A two-pole induction rotor has a cage: 22 copper bars through its core, joined at each end by a ring. The rotor runs in water at up to 10 bar inside a thin, sealed steel jacket, and the ring must also support the jacket's flat end.

1. Bars: round, 3 mm, with centres 19 mm from the axis. They stand 2.5 mm out of the core at each end, and carry their current into the ring.
2. Sleeve through the middle: 15.04 mm across. It is pressed in later and should not catch the ring.
3. Jacket: 43.4 mm inside, with a 1.2 mm radius in its front corner.
4. Current: the ring should run no hotter than the bars. With 22 bars and two poles it carries 1 / (2 sin(180°/22)) = 3.5 times the current of one bar.
5. Two go into each motor, so we need 200,000 a year.

Current and pressure both want a broad, flat ring of copper, and that can be stamped from strip.

It is 2.5 mm thick, so the bars end flush with it and the jacket lies on a flat face. Inside the notches 9.7 mm of copper is left down to the bore, a section of 9.7 × 2.5 = 24 mm². A bar has 7.1 mm², and 3.5 times that is 25 mm², so ring and bars carry nearly the same current density.

The outside is 41 mm, exactly where the jacket's corner radius begins. A larger ring would ride up on that radius; a smaller one would leave more of the jacket's end unsupported.

At that diameter the rim just reaches the bars' outer edges, so closed holes would break through. Open notches 3.1 mm wide take the bars instead.

The 15.5 mm bore clears the sleeve by 0.23 mm a side.

CAD program (CadQuery, mm):

```python
"""Cage ring. Joins the bars, and backs the whole flat end of the rotor's jacket against the water's pressure."""

import cadquery as cq

BARS, BAR_D, BAR_PLAY, BAR_R, END_RING, END_RING_BORE = 22, 3, 0.1, 19, 2.5, 15.5

end = (
    cq.Workplane("XY")
    .circle(BAR_R + BAR_D / 2)
    .circle(END_RING_BORE / 2)
    .extrude(END_RING)
    .polarArray(BAR_R + BAR_D / 2, 0, 360, BARS)
    .slot2D(BAR_D + BAR_D + BAR_PLAY, BAR_D + BAR_PLAY)
    .cutBlind(END_RING)
)

result = end
```
